- Datum: flange face of a small servo motor, on its axis.
- The part takes the motor's turning to the first wheel of a forearm's roll drive, at 5:1.
- Wheel: 85 teeth, module 0.5, 20°, from 39 to 44 mm, centre distance 25.5 mm.
- Motor shaft: Ø8, ending at 25 mm, with a flat 3.5 mm from the axis. The motor's pilot stands 2.5 mm high.
- The way to the wheel is a hole of Ø16, from 3 to 37 mm. Beyond it there is room of Ø18 up to 55 mm.
- 0.43 N·m peak, 1,200 rpm, reversing, greased by hand.
- It must come off the shaft again.
- Three a year, for exhibition arms.

A ratio of 5:1 to 85 teeth gives 17 teeth, with a root circle of 7.25 mm. That is smaller than the 8 mm shaft, so the teeth can't sit over it. I put them beyond the shaft's end, on a solid Ø7 neck, in one piece with a Ø14 hub.

The hub clears the Ø16 hole by 1 mm all round. An M3 set screw on the shaft's flat, 12.5 mm from the flange, drives the pinion and lets it come off. The teeth run from 38.5 to 44.5 mm, half a millimetre past the wheel on each side.

At the peak the tooth force is 0.43 / 0.00425 = 101 N. Over the wheel's 5 mm that is about 101 / (5 × 0.5 × 0.3) = 135 MPa. Each of its teeth meshes five times as often as one of the wheel's, so I choose 16MnCr5, hobbed and case-hardened on the teeth. The bore is reamed.

CAD program (CadQuery, mm):

```python
"""Roll pinion."""

import math
import cadquery as cq

REAM_STOCK = 0.2
PILOT_HEIGHT = 2.5

# The motor's frame: the flange's face is z = 0, the shaft points to +z, and its flat to +x
shaft = 8
shaft_length = 25
flat = 3.5  # where a set screw bears, from the axis

# Involute teeth of 20 degrees, one of them on +x
module = 0.5
count = 17
teeth_start = 38.5
teeth_end = 44.5
play = 0.08  # of its mesh, as a share of the module

# A pinion on a hub; the shaft's flat drives it, and a set screw keeps it on
hub = 14
hub_end = 30
shank = 7
screw = 3
edge = 0.4
start = PILOT_HEIGHT + 1


def polar(radius, angle):
    return radius * math.cos(math.radians(angle)), radius * math.sin(math.radians(angle))


def cut_teeth(body):
    """Cuts the gaps between the teeth out of a blank."""
    pitch = module * count / 2
    base, root, tip = pitch * math.cos(math.radians(20)), pitch - 1.25 * module, module * (count + 2) / 2 + 0.1 * module
    backlash = play * module

    def involute(radius):
        pressure = math.acos(min(base / radius, 1))
        return math.tan(pressure) - pressure

    def flank(radius, side):
        half_tooth = (math.pi * module / 2 - backlash / 2) / 2 / pitch + involute(pitch) - involute(radius)
        return polar(radius, side * (180 / count - math.degrees(half_tooth)))

    gap = (
        cq.Workplane("XY", origin=(0, 0, teeth_start))
        .moveTo(*flank(base, -1))
        .threePointArc(flank(pitch, -1), flank(tip, -1))
        .lineTo(tip + module, 0)
        .lineTo(*flank(tip, 1))
        .threePointArc(flank(pitch, 1), flank(base, 1))
        .lineTo(*flank(root, 1))
        .lineTo(*flank(root, -1))
        .close()
        .extrude(teeth_end - teeth_start)
    )
    for k in range(count):
        body = body.cut(gap.rotate((0, 0, 0), (0, 0, 1), (k + 0.5) * 360 / count))
    return body


# Half of the section as (radius, z), anticlockwise. Outer corners are chamfered.
hub_radius, shank_radius, tip_radius = hub / 2, shank / 2, module * (count + 2) / 2
section = [
    (0, start),
    (hub_radius - edge, start),
    (hub_radius, start + edge),
    (hub_radius, hub_end - edge),
    (hub_radius - edge, hub_end),
    (shank_radius, hub_end),
    (shank_radius, teeth_start),
    (tip_radius - edge, teeth_start),
    (tip_radius, teeth_start + edge),
    (tip_radius, teeth_end - edge),
    (tip_radius - edge, teeth_end),
    (0, teeth_end),
]
blank = cq.Workplane("XZ").polyline(section).close().revolve(360, (0, 0), (0, 1))

# reamed bore, with the drill's end beyond it
bore_depth = shaft_length - PILOT_HEIGHT - 0.5
bore = cq.Workplane("XY", origin=(0, 0, start)).circle(shaft / 2).extrude(bore_depth)
drill = cq.Workplane("XY", origin=(0, 0, start)).circle((shaft - REAM_STOCK) / 2).extrude(bore_depth + 1)

# set screw, toward the axis from +x
set_screw = (
    cq.Workplane("YZ", origin=(hub / 2, 0, shaft_length / 2))
    .circle(screw / 2)
    .extrude(-(hub / 2 - flat + 1))
)

result = cut_teeth(blank.cut(bore).cut(drill).cut(set_screw))
```
